- Makes the pivot of a plate-like arm that carries a robot's drive wheel and a caster.
- All positions are along the pivot axis from the arm's inner face.
- The arm is 12 thick, with a 36 H8 bore and four M6 threads on a 52 circle, reached from the outer side.
- Fixed cheeks face each other at -2 and +52.
- Between them, a 20 mm pin runs through two flanged plain bushes: 23 outside, 15 long under the flange, flange 30 × 1.5.
- Load: allow 3.1 kN across the pin, shocks included, with the arm swinging ±2°.
- The arm must not tilt on the pin, nor rub on the cheeks.
- Dry, dusty floor; 600 needed yearly.

A 12 mm plate is too thin to hold two 15 mm bushes, so the arm needs a longer hub. I turn one from 6061-T6. It is 50 mm long, which puts the middles of the bushes 35 mm apart. With both bush flanges it measures 53 mm, leaving 0.5 mm to each cheek.

The bushes don't share the load evenly. The arm's middle lies at 6 mm and the inner bush's at 7.5 mm, so that bush takes all of the 3.1 kN and a little more: 3,100 × 36.5 / 35 = 3,230 N. That puts 3,230 / (20 × 15) = 11 MPa on it, and soft metal behind it is still enough.

The outside is 35.97 mm and registers in the arm's bore. A flange, 68 mm across and 8 mm thick, lies on the arm's outer face and takes the four M6 screws. Pilot, flange face and bore are turned in one chucking, so the pin stands square to the arm. The 0.8 mm chamfers lead the bushes and the sleeve in.

The model, in CadQuery:

```python
"""Pivot sleeve. z = 0 is the rocker's inner face."""

import cadquery as cq

slip = 0.03  # what a spigot or shaft is under its bore
rocker_t = 12
pivot_bush = (20, 23, 15)  # ISO 3547, with a flange
sleeve_d, sleeve_l, sleeve_flange_d, sleeve_flange_t, sleeve_circle = 36, 50, 68, 8, 52
CLEAR = {3: 3.4, 4: 4.5, 5: 5.5, 6: 6.6, 8: 9}

flange = (
    cq.Workplane("XY", origin=(0, 0, rocker_t))
    .circle(sleeve_flange_d / 2)
    .extrude(sleeve_flange_t)
)

sleeve_holes = (
    cq.Workplane("XY", origin=(0, 0, rocker_t))
    .polarArray(sleeve_circle / 2, 45, 360, 4)
    .circle(CLEAR[6] / 2)
    .extrude(sleeve_flange_t)
)

sleeve = (
    cq.Workplane("XY")
    .circle((sleeve_d - slip) / 2)
    .extrude(sleeve_l)
    .union(flange)
    .faces(">Z")
    .workplane()
    .hole(pivot_bush[1])
    .faces("<Z or >Z")
    .edges()
    .chamfer(0.8)
    .cut(sleeve_holes)
)

result = sleeve
```
